- Holds an infrared switch level at the front of a small robot, looking forward at a start gate.
- Datum: top of two mounting pads, midway between their two M3 screws, which are 20 mm apart across the robot.
- Pads: each reaches from 7 to 14 mm off the middle, and from 4.5 mm behind the screws to 4 mm ahead.
- Sensor: M18 × 1 barrel, 47.5 mm long, axis 19 mm above the pads, lens 34.5 mm ahead of the screws. Two ring nuts, 24.5 mm diameter, clamp it.
- A battery with its ties stands 17 mm to the left of the middle. Height limit 36 mm.
- Load: 10 N pressed down on the lens.
- Indoor use, 600 a year.

An L-shaped strip does this: a foot on the pads and an upright for the barrel. It is 3 mm acrylic, laser-cut and bent hot over a 3 mm radius. The screw holes are drilled once it is cold, so that they stay round.

The ring nuts need a flat seat. Their lower edge is 6.75 mm above the pads, and the bend ends at 6 mm. At 28 mm wide, the upright leaves 4.85 mm beside the 18.3 mm eye and stays clear of the battery. Its round head stops 34 mm up.

The foot's flat part is 8.5 mm long and lies on the pads over its whole length. With 10 N on the lens, the lever to the pads' front edge is 30.5 mm: 305 N mm / 42 mm³ = 7 MPa, a low stress for acrylic.

The part in FreeCAD (millimetres):

```python
"""Sensor holder.

The solid's origin is on top of the pads, 7 mm ahead of the middle between the screws; y points forward, z up.
The constants give heights from the floor, 14 mm below the top of the pads, and places along y from the robot's axle.
"""

import FreeCAD as App
import Part
from FreeCAD import Vector

SIDES = (1, -1)  # right, left
M3_CLEAR = 3.2
PLATE_TOP = 12.5
GATE_Z = 33
HOLDER_T, HOLDER_BEND_R, HOLDER_TOP, HOLDER_EYE_D = 3, 3, 48, 18.3
HOLDER_HALF, HOLDER_REAR, HOLDER_Y, HOLDER_CORNER = 14, 96, 107.5, 1
HOLDER_BOLT_X, HOLDER_BOLT_Y = 10, 100.5
SPACER_L = 1.5
HOLDER_Z = PLATE_TOP + SPACER_L


def both_sides(points):
    return [(side * x, y) for side in SIDES for x, y in points]


HOLDER_BOLTS = both_sides([(HOLDER_BOLT_X, HOLDER_BOLT_Y)])
outer = HOLDER_BEND_R + HOLDER_T


def holder_foot():
    """The foot as far as the bend, with the upright's rear face at y = 0."""
    rear, bend = HOLDER_REAR - HOLDER_Y, -HOLDER_BEND_R
    foot = Part.makeBox(2 * HOLDER_HALF, bend - rear, HOLDER_T, Vector(-HOLDER_HALF, rear, 0))
    corners = [
        e for e in foot.Edges
        if abs(e.CenterOfMass.y - rear) < 1e-6 and abs(abs(e.CenterOfMass.x) - HOLDER_HALF) < 1e-6
    ]
    return foot.makeFillet(HOLDER_CORNER, corners)


def holder_bend():
    """The quarter bend between the foot and the upright."""
    centre, along = Vector(-HOLDER_HALF, -HOLDER_BEND_R, outer), Vector(1, 0, 0)
    tube = Part.makeCylinder(outer, 2 * HOLDER_HALF, centre, along).cut(
        Part.makeCylinder(HOLDER_BEND_R, 2 * HOLDER_HALF, centre, along)
    )
    return tube.common(Part.makeBox(2 * HOLDER_HALF, outer, outer, Vector(-HOLDER_HALF, -HOLDER_BEND_R, 0)))


def holder_upright():
    """The upright from the end of the bend, with its round head."""
    eye, head = GATE_Z - HOLDER_Z, HOLDER_TOP - HOLDER_HALF - HOLDER_Z
    left, right = Vector(-HOLDER_HALF, 0, head), Vector(HOLDER_HALF, 0, head)
    sides = Part.makePolygon([left, Vector(-HOLDER_HALF, 0, outer), Vector(HOLDER_HALF, 0, outer), right])
    arc = Part.Arc(right, Vector(0, 0, head + HOLDER_HALF), left).toShape()
    upright = Part.Face(Part.Wire(sides.Edges + [arc])).extrude(Vector(0, HOLDER_T, 0))
    # for an M18 x 1 sensor barrel
    return upright.cut(Part.makeCylinder(HOLDER_EYE_D / 2, HOLDER_T + 2, Vector(0, -1, eye), Vector(0, 1, 0)))


holder = holder_foot().multiFuse([holder_bend(), holder_upright()]).removeSplitter()
for x, y in HOLDER_BOLTS:
    holder = holder.cut(Part.makeCylinder(M3_CLEAR / 2, HOLDER_T + 2, Vector(x, y - HOLDER_Y, -1)))

result = holder
Part.show(result)
```
